On a drone's landing gear, a level crossbar ties the left leg to the right one, and this part joins its end to a leg. The leg is a 30 mm tube that runs on above and below the joint and leans 20° from upright, its top inboard. The crossbar is a 25 mm tube that comes from inboard, and the two axes meet. When the aircraft lands hard the legs spread, and the bar pulls with up to 1.6 kN. In flight, water gear on the bar hangs up to 340 N on the joint. The joint must not slip along the leg, and must come apart for repair. It gets wet, and 240 are needed a year.

Welding the tubes would soften them and make a bent leg costly to replace, so I bolt them into a milled 6061 fitting.

A ring 59 mm long and 36 mm across goes round the leg. An M5 bolt through ring and leg, 18 mm below the crossing, fixes its height. A hard landing loads it more than the 340 N of the water gear: the leg leans, so 1.6 kN × sin 20° = 547 N of the bar's pull acts up the leg. Over the bolt's two shear faces that is about 19 MPa, a small load for it.

The crossbar sits 48 mm deep in a 32 mm boss. Its seat ends 24 mm from the leg's axis. Because the leg leans, the bar's bore comes as near as 18.3 mm to that axis at its top, so about 3 mm of metal remains between the two bores. Two upright M4 bolts, 24 mm apart, hold the bar: 1.6 kN over their four shear faces is about 46 MPa. All tube mouths have a lead-in.

The model, in build123d:

```python
"""Crossbar clamp. Origin where the axes of leg and crossbar meet; z up the leg."""

from build123d import *

LEAD_IN = 0.8  # chamfer at the mouth of every seat
PLAY = 0.1  # of a precision tube, drawn to h11, in its socket
CLEAR = {3: 3.4, 4: 4.5, 5: 5.5, 6: 6.6, 8: 9}  # ISO 273 medium
LEG_D = 30
LEG_SPLAY = 20
TUBE_D = 25
BOSS_D, BOSS_FLATS, SMALL_BOSS_D, SMALL_BOSS_FLATS = 36, 34.6, 32, 31
BAR_SEAT = 24
BAR_FACE = 28
BAR_BOSS = 72
BAR_HOLES = (38, 62)
BAR_RING_BOLT = -18
CORNER = (Align.MIN, Align.MIN, Align.MIN)
HANGING = (Align.CENTER, Align.CENTER, Align.MAX)
TO_Y = Rot(-90, 0, 0)
FROM_X = Rot(0, -90, 0)
FLIP = Rot(180, 0, 0)


def outline(corners, plane=Plane.XY):
    """A face through corners (u, v) or (u, v, radius)."""
    if sum(a[0] * b[1] - b[0] * a[1] for a, b in zip(corners, [*corners[1:], corners[0]])) < 0:
        corners = corners[::-1]
    with BuildSketch() as face:
        Polygon(*[c[:2] for c in corners], align=None)
        for u, v, radius in (c for c in corners if len(c) > 2):
            fillet(face.vertices().sort_by_distance((u, v, 0))[0], radius)
    return plane * face.sketch


def turned(profile, place=Location(), mode=Mode.ADD):
    """Revolves (radius, z) corners about the z of a place."""
    revolve(place * outline(profile, Plane.XZ), Axis(place), mode=mode)


def block(x, y, z, mode=Mode.ADD):
    """A box between two x, two y and two z."""
    with Locations((min(x), min(y), min(z))):
        Box(abs(x[1] - x[0]), abs(y[1] - y[0]), abs(z[1] - z[0]), align=CORNER, mode=mode)


def drill(places, d, depth):
    """Holes that go down the z of each place."""
    with Locations(*places):
        Cylinder(d / 2, depth, align=HANGING, mode=Mode.SUBTRACT)


def seat(place, d, depth, lead=LEAD_IN):
    """A bore with a lead-in or a countersink, down the z of a place."""
    turned([(0, 0), (d / 2 + lead, 0), (d / 2, -lead), (d / 2, -depth), (0, -depth)], place, Mode.SUBTRACT)


def boss(place, d, flats, length, start=0):
    """A round boss up the z of a place, with two flats across its y for a cross bolt."""
    with BuildSketch() as section:
        Circle(d / 2)
        Rectangle(d + 1, flats, mode=Mode.INTERSECT)
    extrude(place * Pos(0, 0, start) * section.sketch, length - start)


inboard = Rot(0, LEG_SPLAY, 0) * FROM_X
with BuildPart() as clamp:
    boss(Location(), BOSS_D, BOSS_FLATS, 27, -32)
    block((-45, 0), (-BOSS_FLATS / 2, BOSS_FLATS / 2), (-9, 27))
    split(bisect_by=Plane(inboard * Pos(0, 0, BAR_FACE)), keep=Keep.BOTTOM)
    boss(inboard * Rot(0, 0, 90), SMALL_BOSS_D, SMALL_BOSS_FLATS, BAR_BOSS, BAR_FACE - 1)
    seat(inboard * Pos(0, 0, BAR_BOSS), TUBE_D + PLAY, BAR_BOSS - BAR_SEAT)
    seat(Pos(0, 0, 27), LEG_D + PLAY, 30)
    seat(Pos(0, 0, -32) * FLIP, LEG_D + PLAY, 30)
    drill([Pos(0, BOSS_D, BAR_RING_BOLT) * TO_Y], CLEAR[5], 2 * BOSS_D)
    drill([Rot(0, LEG_SPLAY, 0) * Pos(-x, 0, 17) for x in BAR_HOLES], CLEAR[4], 34)

result = clamp.part
```
